This plate is the replaceable outer skin of a robot's nose and takes scuffs from brush and stones, so that the coated steel hull behind it does not. The hull's nose has an upright face 96 mm high above a bend line, and below that line a face 274 mm long that leans back 32.5 degrees from the upright. Sealed M5 nuts stand 1.5 mm proud of both faces, in a row 79 mm above the line and another 248 mm below it, each with six at 34.5, 103.5 and 172.5 mm either side of the middle. Corner guards begin 189 mm from the middle. Outdoor use; 300 a year.

A skin that can be unscrewed need not be strong or watertight, only stiff and free of rust. I use 2 mm 5052-H32, laser-cut, bent once by 32.5 degrees and powder coated. The 6 mm inside radius is gentle for this alloy.

The plate follows the hull at 1.5 mm and rests on the twelve nut heads. It is 376 mm wide and so ends 1 mm short of the corner guard on each side. It ends 89 mm above the bend line, 10 mm past the upper screws, and 12 mm short of the lower face's end.

The holes are 6.6 mm for M5 screws. That gives 0.8 mm all round for the spread of nuts set in a welded hull, and the 9.5 mm screw heads still cover them. The cut edges are brushed back by 0.3 mm, as hands touch them and paint thins on a sharp edge.

CAD program (build123d, mm):

```python
"""Front plate, in the robot's axes: x forward, y to the left from the middle, z up from the ground. The hull's bend line lies at x = 525, z = 357."""

import math
from build123d import *

THIN = 2
WALL = 3
GASKET_GAP = 1.5
EDGE_BREAK = 0.3
CLEAR = {3: 3.4, 4: 4.5, 5: 5.5, 6: 6.6, 8: 9, 10: 11, 12: 13}
RIVET_HEAD = (10, GASKET_GAP)


def polar(origin, length, angle):
    return (origin[0] + length * math.cos(math.radians(angle)), origin[1] + length * math.sin(math.radians(angle)))


def bearing_of(a, b):
    """The direction from a to b, in degrees."""
    return math.degrees(math.atan2(b[1] - a[1], b[0] - a[0]))


HULL_Y = 188
FLOOR_Z = 126
NOSE_X = 525
CHIN_Z = 357
BOW_X = 378
BOW = (BOW_X, FLOOR_Z)
CHIN = (NOSE_X, CHIN_Z)
NOSE_SLOPE = bearing_of(BOW, CHIN)
NOSE_SCREW_YS, NOSE_SCREW_Z, NOSE_PLATE_Z, NOSE_SCREW_UP, NOSE_PLATE_UP = [69 * (k - 2.5) for k in range(6)], 436, 446, 26, 12


def outline(points):
    """A flat face through the corners (x, y) or (x, y, radius)."""
    edges, ends = [], []
    for before, corner, after in zip(points[-1:] + points[:-1], points, points[1:] + points[:1]):
        here = Vector(*corner[:2])
        if len(corner) < 3 or not corner[2]:
            ends.append((here, here))
            continue
        a, b = (Vector(*before[:2]) - here).normalized(), (Vector(*after[:2]) - here).normalized()
        half = math.acos(a.dot(b)) / 2
        leg, crown = corner[2] / math.tan(half), corner[2] / math.sin(half) - corner[2]
        ends.append((here + a * leg, here + b * leg))
        edges.append(Edge.make_three_point_arc(here + a * leg, here + (a + b).normalized() * crown, here + b * leg))
    edges += [Edge.make_line(a[1], b[0]) for a, b in zip(ends, ends[1:] + ends[:1]) if (a[1] - b[0]).length > 1e-6]
    face = Face(Wire(edges))
    return face if face.normal_at().Z > 0 else -face


def beside(line, gap):
    """The open line moved to its left by gap."""
    ways = [bearing_of(a, b) for a, b in zip(line, line[1:])]
    turns = [(b - a + 180) % 360 - 180 for a, b in zip(ways[:1] + ways, ways + ways[-1:])]
    return [polar(p, gap / math.cos(math.radians(turn / 2)), way + 90 + turn / 2) for p, way, turn in zip(line, ways[:1] + ways, turns)]


def folded(line, thickness, radius):
    """The section of a bent sheet that lies to the left of the line, with this inside radius."""
    lefts = [(bearing_of(b, c) - bearing_of(a, b)) % 360 < 180 for a, b, c in zip(line, line[1:], line[2:])]
    near = [0, *(radius + thickness * left for left in lefts), 0]
    far = [0, *(radius + thickness * (not left) for left in lefts), 0]
    return outline([(*p, r) for p, r in zip(line, near)] + [(*p, r) for p, r in zip(beside(line, thickness), far)][::-1])


def cut_edges(sheet):
    """Where the two faces of a bent sheet meet its outline."""
    rim = [face for face in sheet.faces() if 2 * face.area / face.outer_wire().length < WALL and len(face.edges()) > 3]
    edges = [edge for face in rim for edge in face.edges()]
    return [edge for edge in edges if edges.count(edge) == 1]


def drill(places, d, depth=WALL):
    """Holes through a sheet of the piece that is being built, along each place's z."""
    with Locations(*places):
        Cylinder(d / 2, 2 * depth + 2, mode=Mode.SUBTRACT)


def on_slope(origin, angle, along, y=0, out=0):
    """A place on a face that rises from origin (x, z) at angle: x up the slope, z to the slope's left."""
    x, z = polar(polar(origin, along, angle), out, angle + 90)
    return Pos(x, y, z) * Rot(0, -angle, 0)


def nose_screw_places(out=0):
    return [on_slope(CHIN, 90, NOSE_SCREW_Z - CHIN_Z, y, -out) * Rot(180, 0, 0) for y in NOSE_SCREW_YS], \
           [on_slope(BOW, NOSE_SLOPE, NOSE_SCREW_UP, y, -out) * Rot(180, 0, 0) for y in NOSE_SCREW_YS]


brushed = True

with BuildPart() as plate:
    with BuildSketch(Plane.XZ):
        add(folded(beside([(NOSE_X, NOSE_PLATE_Z), CHIN, polar(BOW, NOSE_PLATE_UP, NOSE_SLOPE)], RIVET_HEAD[1]), THIN, 2 * WALL))
    extrude(amount=HULL_Y, both=True)
    if brushed:
        chamfer(cut_edges(plate), EDGE_BREAK)
    drill([place for row in nose_screw_places(RIVET_HEAD[1]) for place in row], CLEAR[6])

result = plate.part
```
